A wafer prealigner stands on a handler's steel plate, which may be 1 mm out of level. This part is its floor. Datum: middle of the underside; sizes in mm.
- Host: four M6 bolts on a 150 square, each clamping 6.5 kN through a 17 washer that must press on this part.
- Round each bolt, a hollow M10 x 1 jack screw, 9.5 long, starts flush underneath and comes out 2. A 10 wide blade turns its 2 deep slot from above.
- Two supports at y ±69.5: M6 threads at x ±42.5, 4 mm dowels at x ±25.
- Controller: M3 studs at x 0 and 75, y ±37.5.
- Earthing leaf: M3 screws at x -74 and -44, y 0.
- A cover leans on the edge at x 85.
- Only the jack screws may stand out underneath.
- Cleanroom; 60 a year.

The host's bolts pass through the jack screws, so levelling and clamping share one axis and the plate isn't bent. It is milled from 6061-T6 and hard anodised, with all threads, the dowel holes and the floors of the M6 counterbores masked: the coat insulates, and the earthing leaf, the supports and the controller's studs are joined electrically through this plate. It would also tighten the threads and dowel holes. At 170 mm square its edge meets the cover.

The jack screw sets the thickness: 10 mm leaves its top 0.5 mm below the surface, so the washer presses on the plate. The M10 x 1 thread is 5.5 mm long, which is 9.5 less slot and travel, so all of it stays engaged. Above it, an 11 mm counterbore guides the blade clear of the thread. Less the 0.5 mm lead-in, the thread shears at 6,500 / (π x 10 x 5 x 0.7) = 59 MPa.

The heads of the M6 support screws sink into counterbores 6.4 mm deep, with 3.6 mm of plate left under them. Dowel holes are reamed 0.02 mm under size, so the pins stay in the plate.

The model, in build123d:

```python
"""Base plate."""

from build123d import *

EDGE = 0.5  # chamfer on handled edges and lead-ins
BREAK = 0.3  # chamfer on milled edges
THREAD_EDGE = 0.2  # chamfer on small tapped holes
DRILL_POINT = 0.3  # length of a 118 degree point, in diameters
PITCH = {2: 0.4, 2.5: 0.45, 3: 0.5, 4: 0.7, 5: 0.8, 6: 1}
CLEAR = {2: 2.4, 2.5: 2.9, 3: 3.4, 4: 4.5, 5: 5.5, 6: 6.6}
COUNTERBORE = {2: (4.4, 2.2), 2.5: (5, 2.8), 3: (6, 3.5), 4: (8, 4.2), 5: (9.5, 5.2), 6: (11.5, 6.4)}  # diameter, depth
SCREWS = {
    "Base screw": ("ISO4762", 6, 16),
    "Deck screw": ("ISO4762", 5, 12),
    "Fence screw": ("ISO4762", 2, 10),
    "Post screw": ("ISO7380", 4, 16),
    "Cover screw": ("ISO7380", 3, 8),
    "Housing screw": ("ISO4762", 4, 10),
    "Bearing cap screw": ("ISO4762", 2.5, 8),
    "Motor screw": ("ISO4762", 3, 30),
    "Encoder screw": ("ISO4762", 2.5, 6),
    "Chuck screw": ("ISO4762", 3, 10),
    "Frame screw": ("ISO4762", 4, 16),
    "Optics board screw": ("ISO4762", 2, 5),
    "Sensor cover screw": ("ISO7380", 2.5, 6),
    "Presence screw": ("ISO4762", 3, 16),
    "Nest sensor screw": ("ISO4762", 2, 8),
    "Pad screw": ("ISO4762", 3, 12),
    "Manifold screw": ("ISO4762", 3, 10),
    "Valve screw": ("ISO4762", 2.5, 16),
    "Switch screw": ("ISO4762", 2.5, 20),
    "Controller screw": ("ISO4762", 3, 6),
    "Clip screw": ("ISO4762", 3, 6),
    "Tie post screw": ("ISO4762", 3, 10),
    "Earthing screw": ("ISO4762", 3, 5),
}
THREAD_DEPTH = {  # of blind holes
    "Base screw": 14, "Deck screw": 11, "Fence screw": 5, "Post screw": 9.5, "Bearing cap screw": 6, "Motor screw": 7, "Chuck screw": 6.5,
    "Optics board screw": 4, "Sensor cover screw": 5.5, "Presence screw": 6.5, "Manifold screw": 6.5, "Valve screw": 5, "Earthing screw": 5.5,
    "Nest sensor screw": 5.5, "Switch screw": 5, "Clip screw": 5.5, "Tie post screw": 6.5,
}
FRAME_DOWEL = (4, 10)  # diameter, length
DOWEL_TIGHT = -0.02
DOWEL_ROOM = 0.8
REAM_STOCK, REAM_RUN_OUT = 0.2, 0.6  # the drill under a reamer is so much smaller and deeper
BASE_W = 170
BASE_T = 10
BASE_CORNER = 6
MOUNT_PITCH = 150  # four M6 bolts of the host tool pass through the levelling sleeves
SLEEVE_D = 10
SLEEVE_L = 9.5  # ends under the base's top, so that the bolt's washer (DIN 6340, 17 x 3) bears on the base
SLEEVE_SLOT = (2, 2)  # width, depth
LEVEL_TRAVEL = 2
BASE_THREAD_L = SLEEVE_L - SLEEVE_SLOT[1] - LEVEL_TRAVEL  # ends under the slot; it bears 16 kN, and the M6 bolt gives 6.5
BLADE_ROOM = (11, BASE_T - BASE_THREAD_L)  # diameter, depth: centres a 1.6 x 10 offset screwdriver, clear of the thread
SUPPORT_SCREW_PITCH = 85
SUPPORT_PITCH = 139
STANDOFF_PITCH = 75
STANDOFF_X = STANDOFF_PITCH / 2  # middle of their pattern
SUPPORT_DOWEL_PITCH = 50
LEAF_SCREW_X = (-74, -44)
DOWN = (Align.CENTER, Align.CENTER, Align.MAX)
CUT = Mode.SUBTRACT


def grid(pitch_x, pitch_y, x=0):
    """The four corners of a rectangle about (x, 0)."""
    return [(x + i * pitch_x / 2, j * pitch_y / 2) for j in (-1, 1) for i in (-1, 1)]


def facing(point, way):
    """A place on a face whose outward normal is way."""
    return Plane(point, x_dir=(0, 1, 0) if way[0] else (1, 0, 0), z_dir=way).location


def on_top(points, z):
    return [Pos(x, y, z) for x, y in points]


def underneath(points, z):
    return [facing((x, y, z), (0, 0, -1)) for x, y in points]


def flat_hole(d, depth):
    Cylinder(d / 2, depth, align=DOWN, mode=CUT)


def blind_hole(d, depth):
    flat_hole(d, depth)
    with Locations((0, 0, -depth)):
        Cone(0, d / 2, DRILL_POINT * d, align=DOWN, mode=CUT)


def tapped_hole(m, depth):
    flat_hole(m, depth)
    blind_hole(m - PITCH[m], depth + 3 * PITCH[m])


def counterbored_hole(m, through):
    flat_hole(CLEAR[m], through)
    flat_hole(*COUNTERBORE[m])


def screw_hole(name):
    tapped_hole(SCREWS[name][1], THREAD_DEPTH[name])


def dowel_hole(dowel, fit):
    flat_hole(dowel[0] + fit, dowel[1] / 2 + DOWEL_ROOM)
    blind_hole(dowel[0] - REAM_STOCK, dowel[1] / 2 + DOWEL_ROOM + REAM_RUN_OUT)


def countersink(d, size):
    Cone(d / 2, d / 2 + size, size, align=DOWN, mode=CUT)


SLEEVES = grid(MOUNT_PITCH, MOUNT_PITCH)
SUPPORT_SCREWS = grid(SUPPORT_SCREW_PITCH, SUPPORT_PITCH)
BASE_DOWELS = grid(SUPPORT_DOWEL_PITCH, SUPPORT_PITCH)
LEAF_SCREWS = [(x, 0) for x in LEAF_SCREW_X]
STANDOFFS = grid(STANDOFF_PITCH, STANDOFF_PITCH, STANDOFF_X)

with BuildPart() as plate:
    with BuildSketch() as outline:
        Rectangle(BASE_W, BASE_W)
        chamfer(outline.vertices(), BASE_CORNER)
    extrude(amount=BASE_T)
    chamfer(plate.edges().filter_by(Plane.XY), BREAK)
    with Locations(underneath(SLEEVES, 0)):
        flat_hole(SLEEVE_D, BASE_T)
        countersink(SLEEVE_D, EDGE)
    with Locations(on_top(SLEEVES, BASE_T)):
        flat_hole(*BLADE_ROOM)
        countersink(BLADE_ROOM[0], BREAK)
    with Locations(underneath(SUPPORT_SCREWS, 0)):
        counterbored_hole(6, BASE_T)
        countersink(COUNTERBORE[6][0], BREAK)
    with Locations(underneath(STANDOFFS, 0)):
        flat_hole(3, BASE_T)
        countersink(3, THREAD_EDGE)
    with Locations(on_top(BASE_DOWELS, BASE_T)):
        dowel_hole(FRAME_DOWEL, DOWEL_TIGHT)
    with Locations(on_top(LEAF_SCREWS, BASE_T)):
        screw_hole("Earthing screw")

result = plate.part
```
